Both one-way valves of a pipette controller's air pump are to be a single piece, 10,000 a year, that opens and closes about 83 times a second and holds back 40 kPa. It lies between two plastic plates in a round-ended recess, 21 x 19 mm and 0.5 mm deep; measured from the recess's centre, a 1.8 mm suction port opens at (3.5, -4) mm in the upper plate and a 1.8 mm pressure port at (3.5, 4) mm in the lower, each facing a 5.4 mm wide room in the opposite plate, and a 2.8 mm dowel stands at (-5.5, 0) mm. Round each port's place the upper plate presses down with a ring-shaped ridge, 0.12 mm high and 6 to 7.4 mm across.

Flaps that close by their own spring need no further pieces, so I cut both from one sheet of EPDM. A machined die makes outline, flaps and dowel hole in one stroke.

The sheet is 0.5 mm thick, as deep as the recess, so the ridges squeeze it by 0.12/0.5 = 24% and seal each valve from the other. Each flap is 3.4 mm across and overlaps its 1.8 mm port by 0.8 mm all round. 

A 5.4 mm hole round the flap leaves a 1 mm gap for the air. An arm 1.2 mm wide and about 1 mm long joins flap and sheet and acts as the hinge. Between the holes, 2.6 mm of rubber remains for the ridges to press on.

The outline has 0.2 mm of room all round. The 3 mm dowel hole lies off centre, so the sheet can't go in end for end. Turned over it is the same, so either face may be up.

CAD program (CadQuery, mm):

```python
"""Valve sheet."""

import cadquery as cq

PLAY = 0.2
RUBBER = (21, 19)
SHEET_T = 0.5
DOWEL_X = -5.5
DOWEL_D = 2.8
FLAP_X = 3.5
FLAP_Y = 4
FLAP_D = 3.4
RELIEF_D = 5.4

flap_points = [(FLAP_X, -FLAP_Y), (FLAP_X, FLAP_Y)]

# Flaps, each with the strip that ties it to the sheet
flaps = (
    cq.Workplane("XY")
    .pushPoints(flap_points)
    .circle(FLAP_D / 2)
    .extrude(SHEET_T)
    .pushPoints([(x - RELIEF_D / 2, y) for x, y in flap_points])
    .rect(RELIEF_D, 1.2)
    .extrude(SHEET_T)
)

sheet = (
    cq.Workplane("XY")
    .slot2D(RUBBER[0] - 0.4, RUBBER[1] - 0.4)
    .extrude(SHEET_T)
    .pushPoints(flap_points)
    .circle(RELIEF_D / 2)
    .cutBlind(SHEET_T)
    .pushPoints([(DOWEL_X, 0)])
    .circle((DOWEL_D + PLAY) / 2)
    .cutBlind(SHEET_T)
    .union(flaps)
)

result = sheet
```
